Beneath the red grip of an emergency isolator sits a fixed, conspicuous base that bears the grip's coupler, limits it to 90° and keeps hose water out of the door; 4,000 are needed a year. From the door's face and the shaft's axis, the coupler has a 16 mm neck 9.8 to 16 mm out and, behind it, a round body of 11 mm radius with a lug of 14.5 mm radius and 4 mm depth that in OFF spans 33 to 57° below the right-hand horizontal and turns clockwise with up to 5 N m, while the grip's rim, 12.3 mm out, holds a 4 mm detent ball at 14.8 mm radius, 50° below in OFF. Two 5 mm interlock pins, with shoulders 4.4 mm out, slide at 13.5 mm right, 10 mm up and at 19 mm right, where a 4.5 mm plunger must enter in OFF but find solid material in ON; the door has screw holes at (5, 19.5) and (−5, −19.5) mm, and a 1.5 mm gasket of 24.5 to 27.6 mm radius.

Bearing, end stops, detent, pin guides and seals all meet here, so one injection moulding replaces several fitted pieces. It is glass-filled PA6 in yellow, the contrast that a red emergency grip needs.

The roof is 2.2 mm thick and its face lies 12 mm out, 0.3 mm below the turning grip. Two stops under it catch the lug 90° apart. At 5 N m the force is 5,000 / 13 = 385 N on 3 × 4 mm, or 32 MPa.

A 19.2 mm gland leaves 1.6 mm for a 2 mm O-ring round the neck. The gasket's recess is 1.2 mm deep and squeezes it by 0.3 mm. Both interlock pins run in 5.2 mm bores whose lower ends stop their shoulders. The plunger finds one of these bores in OFF; a quarter turn on, the roof is closed, so it can't go in.

Two pockets 0.8 mm deep hold the detent ball. The screws cut into bosses from behind, which leaves the washed face without screw holes.

The part in build123d (millimetres):

```python
"""Bezel."""

from math import cos, radians, sin, tan
from build123d import *

DRAFT = 0.7
CUT = Mode.SUBTRACT
BEZEL_R = 28.8
BEZEL_TOP_R = 24.6
BEZEL_H = 12
HUB_R = 23.5
TOOL_X = -10
TOOL_Y = 13.5
SKIN = 2.2
BEZEL_ROOF = BEZEL_H - SKIN
SEAL_R = 27.6
SEAL_T = 1.5
BEZEL_SCREWS = [(5, 19.5), (-5, -19.5)]
PLUNGER_X = 19
BALL = 4
DIMPLE = 0.8
DETENT_R = 14.8
DETENT_ANGLE = -50
COUPLER_R = 11
NECK_D = 16
COLLAR_Z = 16
STOP_R = 15
STOP_LUG = (-57, -33)
STOP_T = 4
RELEASE_AT, PADLOCK_AT = (TOOL_Y, -TOOL_X), (PLUNGER_X, 0)  # in ON a hole in the grip lets a tool reach the first pin; in OFF the second lies under the plunger
CONES = {RELEASE_AT: 10, PADLOCK_AT: 8.3}
CONE_TOP = 4.4
RELEASE_D = 5
BOSS_D = 7
PILOT = 2.8


def level(z):
    return Plane.XY.offset(z)


def post(d, z0, z1, at=((0, 0),), taper=0, mode=Mode.ADD):
    """Round bosses or holes from z0 to z1, which narrow on the way by the taper."""
    r, h = d / 2, abs(z1 - z0)
    planes = [Plane((x, y, z0), x_dir=(1, 0, 0), z_dir=(0, 0, z1 - z0)) for x, y in at]
    add([Solid.make_cone(r, r - h * tan(radians(taper)), h, plane) if taper else Solid.make_cylinder(r, h, plane) for plane in planes], mode=mode)


def polar(r, angle):
    return r * cos(radians(angle)), r * sin(radians(angle))


def sector(r, start, end):
    with BuildSketch() as s:
        with BuildLine():
            arc = CenterArc((0, 0), r, start, end - start)
            Polyline(arc @ 1, (0, 0), arc @ 0)
        make_face()
    return s.sketch


seat = 0.8 * SEAL_T
with BuildPart() as p:
    with BuildSketch(Plane.XZ):
        with BuildLine():
            flank = RadiusArc((BEZEL_TOP_R, BEZEL_H), (BEZEL_R, 0), 24)
            Polyline(flank @ 1, (SEAL_R + 0.2, 0), (SEAL_R + 0.2, seat), (SEAL_R - 2.2, seat), (HUB_R - 0.5, BEZEL_ROOF),
                     (0, BEZEL_ROOF), (0, BEZEL_H), flank @ 0)
        make_face()
    revolve()
    post(NECK_D + 6, BEZEL_H, COLLAR_Z, taper=8)
    with BuildSketch(level(BEZEL_ROOF)):  # OFF and ON stops
        add([sector(STOP_R + 0.5, STOP_LUG[1], 0), sector(STOP_R + 0.5, -170, STOP_LUG[0] - 90)])
        Circle(COUPLER_R + 0.5, mode=CUT)
    extrude(amount=-STOP_T - 0.5, taper=DRAFT)
    post(BOSS_D, BEZEL_ROOF, 0, BEZEL_SCREWS, DRAFT)
    post(RELEASE_D + 3.5, BEZEL_ROOF, CONE_TOP, CONES, DRAFT)
    post(PILOT, 0, BEZEL_ROOF, BEZEL_SCREWS, DRAFT, CUT)
    post(RELEASE_D + 0.2, CONE_TOP, BEZEL_H, CONES, mode=CUT)  # in OFF the plunger can enter the padlock pin's bore
    post(NECK_D + 0.2, BEZEL_ROOF, COLLAR_Z, mode=CUT)
    post(NECK_D + 3.2, BEZEL_ROOF, BEZEL_ROOF + 2.4, mode=CUT)  # O-ring gland
    with Locations(*[(*polar(DETENT_R, DETENT_ANGLE - a), BEZEL_H + BALL / 2 - DIMPLE) for a in (0, 90)]):
        Sphere(BALL / 2, mode=CUT)

result = p.part
```
